Inside a robot's forearm, a long drive shaft has to turn a bevel pinion without pushing on it. Join the two.

Zero is the face of a spacer ring, 20 mm bore and 26 mm outside, on the pinion's tail. From there the tail is a plain 20.012 mm to 13 mm, then splined to 36 mm. The long shaft's spline begins at 38 mm and ends at 68 mm. Both splines are involute, 17 teeth, module 1, 20°, 19 mm over the tips. The shaft's end moves by up to 1 mm with warmth.

All this sits in a hollow shaft whose bore is 31.75 mm from 30 mm onward; the next obstacle inside it is at 93 mm. Torque peaks at 45 Nm at up to 3,000 rpm, reversing. It is packed with paste once and not reached again. 300 a year.

One sleeve grips the pinion and lets the shaft slide. Its first 14 mm is bored to 19.972 mm and pressed 0.04 mm tight on the plain tail, which centres it and keeps it from creeping. The remaining 48 mm is broached with one run of 17 gaps that takes both splines: 22 mm on the pinion and 24 mm on the shaft. The gaps reach 19.4 mm, less than the press bore, so the broach passes straight through.

At 45 Nm the flanks see about 9 MPa if all teeth share the load and some 20 MPa if half do, which pasted, sliding teeth can bear.

The outside is 28 mm, nearly 2 mm clear of the hollow shaft all round. That leaves 4.3 mm of wall over the gaps and only 14 MPa of shear. The press fit asks far more: it grips the tail with some 100 MPa and stretches the sleeve's bore to about 320 MPa. So the sleeve is turned from tempered 42CrMo4, which yields above 650 MPa, for strength as well as wear, and the press bore is ground.

CAD program (CadQuery, mm):

```python
"""Shaft coupling. The spacer ring's face, the brief's zero, lies at z = 312; the long shaft enters at z = 374."""

import math
import cadquery as cq

TIGHT = 0.04
LEAD_IN = 0.8


def polar(r, angle):
    return r * math.cos(math.radians(angle)), r * math.sin(math.radians(angle))


def journal(bore):
    """The shaft that takes its inner ring, k5."""
    return bore + 0.012


SHAFT_BEARING_BORE = 20  # ball bearing 6204
TAIL_BEARING_WIDTH = 9  # ball bearing 61904-2RS C3
SPLINE_MODULE, SPLINE_TEETH = 1, 17  # involute, centred on its flanks
SPLINE_PLAY = 0.04
TAIL_RACE = 298
TAIL_SPACER = (20.1, 26, 5)
SHAFT_SLEEVE = (28, 374)
SHAFT_TEETH = 326


def spline_bore(module, teeth, start, end):
    """The broached hole for a spline, the first gap on the x axis."""
    pitch = module * teeth / 2
    base, inner, outer = pitch * math.cos(math.radians(20)), minor(module, teeth) / 2, pitch + 1.2 * module
    middle = pitch + 0.2 * module
    step = 360 / teeth

    def roll(r):
        return math.degrees(math.tan(math.acos(base / r)) - math.acos(base / r))

    def half(r):
        return math.degrees((math.pi / 4 * module + SPLINE_PLAY / 2) / pitch) + roll(pitch) - roll(r)

    gaps = cq.Workplane("XY", origin=(0, 0, start)).moveTo(*polar(inner, half(inner) - step))
    for a in (step * k for k in range(teeth)):
        gaps = (
            gaps.lineTo(*polar(inner, a - half(inner)))
            .threePointArc(polar(middle, a - half(middle)), polar(outer, a - half(outer)))
            .lineTo(*polar(outer, a + half(outer)))
            .threePointArc(polar(middle, a + half(middle)), polar(inner, a + half(inner)))
        )
    return gaps.close().extrude(end - start)


def minor(module, teeth):
    """The bore of its coupling before it is broached."""
    return module * (teeth - 1)


SHAFT_D = journal(SHAFT_BEARING_BORE)
SPACER_AT = TAIL_RACE + TAIL_BEARING_WIDTH

start = SPACER_AT + TAIL_SPACER[2]
end = SHAFT_SLEEVE[1]
outside = SHAFT_SLEEVE[0] / 2
seat = (SHAFT_D - TIGHT) / 2
bore = minor(SPLINE_MODULE, SPLINE_TEETH) / 2

# The section of the turned piece as (r, z) corners, its outer corners broken
section = [
    (outside - LEAD_IN, start),
    (outside, start + LEAD_IN),
    (outside, end - LEAD_IN),
    (outside - LEAD_IN, end),
    (bore + LEAD_IN, end),
    (bore, end - LEAD_IN),
    (bore, SHAFT_TEETH + LEAD_IN),
    (bore + LEAD_IN, SHAFT_TEETH),
    (seat, SHAFT_TEETH),
    (seat, start + LEAD_IN),
    (seat + LEAD_IN, start),
]

sleeve = (
    cq.Workplane("XZ")
    .polyline(section)
    .close()
    .revolve(360, (0, 0, 0), (0, 1, 0))
    .cut(spline_bore(SPLINE_MODULE, SPLINE_TEETH, SHAFT_TEETH, end))
)

result = sleeve
```
